A hexagonal sensor turret on a field rover has two joints to keep rain and dust out of: its foot on the deck and its lid on its upper rim. Each joint needs a seal.

Common to both, measured from the turret's axis:
- Outline 138 mm across flats, corners rounded to 20 mm. The first corner points to 0 degrees.
- Solid pads, 2 mm high, take the screws' force and set the gap.

At the foot: four pads, 10 mm in diameter, on a 125 mm circle, starting at 45 degrees. The turret's underside is closed there.

At the lid: six pads, 7 mm in diameter, on a 136 mm circle, one in each corner. They stand on bosses 12 mm in diameter inside the rim, and the lid's screws go down into them from outside, with no seals of their own. The rim is 5 mm wide.

Sealing is to IP54. Ten turrets are built a year, so 20 seals.

The two joints share an outline and a gap, so one shape can serve both if it has holes for both sets of pads. That leaves a single piece to cut and stock, and nobody can fit the wrong one.

It is cut from 3 mm foam sheet, which the pads stop at 2 mm, a squeeze of 33 %. The outline is 137.6 mm across flats, so it doesn't show past the turret. The band is 6.8 mm wide and covers the 5 mm rim.

The holes are 0.5 mm larger than their pads, and each has at least 3 mm of foam round it where the band alone would be too narrow.

The price shows at the lid. There the four foot holes stay empty and cut into the rim's inner edge, which leaves a sealing width of 3.2 mm. I accept that for IP54, but it is a place to watch in a spray test. The six lid pads are another, and narrower: of the 3 mm of foam on the inner side of each hole, the boss backs only 2.25 mm, and that has to stop any water that gets past the lid's screw.

The model, in build123d:

```python
"""Turret gasket. One shape serves under the turret and under its lid."""

import math
from build123d import *

TURRET_PCD = 125
TURRET_AF = 138
TURRET_R = 20
SOFT_T = 3
FOOT_PAD_D = 10
LID_PAD_D = 7
LID_SCREW_R = 68


def polar(r, angle):
    return r * math.cos(math.radians(angle)), r * math.sin(math.radians(angle))


def ring_of(r, count, start=0):
    return [polar(r, start + 360 * k / count) for k in range(count)]


TURRET_SCREWS, LID_SCREWS = ring_of(TURRET_PCD / 2, 4, 45), ring_of(LID_SCREW_R, 6)


def rounded_hexagon(across_flats, radius):
    with BuildSketch(mode=Mode.PRIVATE) as hexagon:
        RegularPolygon(across_flats / 2, 6, major_radius=False)
        fillet(hexagon.vertices(), radius)
    return hexagon.sketch


with BuildPart() as gasket:
    with BuildSketch():
        add(rounded_hexagon(TURRET_AF - 0.4, TURRET_R))
        add(rounded_hexagon(TURRET_AF - 14, TURRET_R - 7), mode=Mode.SUBTRACT)
        for places, d in ((TURRET_SCREWS, FOOT_PAD_D + 0.5), (LID_SCREWS, LID_PAD_D + 0.5)):
            with Locations(*places):
                Circle(d / 2 + 3)
                Circle(d / 2, mode=Mode.SUBTRACT)
    extrude(amount=SOFT_T)

result = gasket.part
```
